A drive frame rocks about this pin on a lever, through about 10 degrees and some 200 times a day, in a dusty hall. Measured from the underside of the frame, the pin stands in two steel sheets, 8 and 4 mm thick, with a common 16 H7 hole; directly above them the lever's dry flanged bush, bore 16 and 12 mm long, must turn freely, and on top an M10 stud on the same axis holds a bearing bracket, with its washer and nut tightened to 30 N m. The bush loads the pin sideways with 3.1 kN, and 500 pins are needed a year.

The pin must hold fast in the frame, guide the bush and take the nut's clamp without pinching the lever. It is turned from C45 in one chucking, so seat, journal and thread share an axis, and then blackened.

The seat is 16.05 mm, a press fit in the 16 H7 hole. A head of 20 x 3 mm stops it at the right height. Above the sheets the journal drops to 15.97 mm, so the bush runs free. It stands 12.5 mm proud of the frame: the washer lands on steel, and the 12 mm bush keeps 0.5 mm of end play.

An M10 thread runs right through for the stud. That leaves a tube of 16 over 10 mm, with a section modulus of 341 mm³. The load acts about 6.25 mm above the sheets, which gives 3,100 x 6.25 / 341 = 57 MPa, low for C45.

The model, in CadQuery:

```python
"""Hinge pin. Pressed up through both sheets to its head, which meets the frame's underside on z = 0; the journal stands above them. Tapped M10 for the stud."""

import cadquery as cq

SHEET = 4
YOKE_T = 8  # the lower sheet
BOX_W = 85
MOTOR_D = 139
BASE_Z = MOTOR_D / 2 - BOX_W / 2 - SHEET
WORM_Z = BASE_Z + SHEET + BOX_W / 2
SHELF_Z = WORM_Z + BOX_W / 2
LOW_H = 55
POST_D = 16  # the pin rises through the lever, so the stud's thread doesn't take the bush's load
PIN_HEAD, PIN_PRESS, PIN_PLAY = (20, 3), 0.05, 0.03
BUSH_L = 12
END_PLAY = 0.5
LOW_EAR_Z = SHELF_Z + LOW_H
PIN_Z = LOW_EAR_Z + BUSH_L + END_PLAY  # the top of the hinge pin
MOUNT_Z = LOW_EAR_Z - SHEET - YOKE_T


def section(points):
    """The half section (radius, z) of a round piece."""
    return cq.Workplane("XZ").polyline(points).close()


(head_d, head), grip, top = PIN_HEAD, YOKE_T + SHEET, PIN_Z - MOUNT_Z
seat, journal = (POST_D + PIN_PRESS) / 2, (POST_D - PIN_PLAY) / 2

result = section([(5, -head), (head_d / 2 - 0.5, -head), (head_d / 2, 0.5 - head), (head_d / 2, 0), (seat, 0), (seat, grip - 1), (journal, grip - 0.5),
                  (journal, top - 0.8), (journal - 0.4, top), (5, top)]).revolve(360, (0, 0, 0), (0, 1, 0))
```
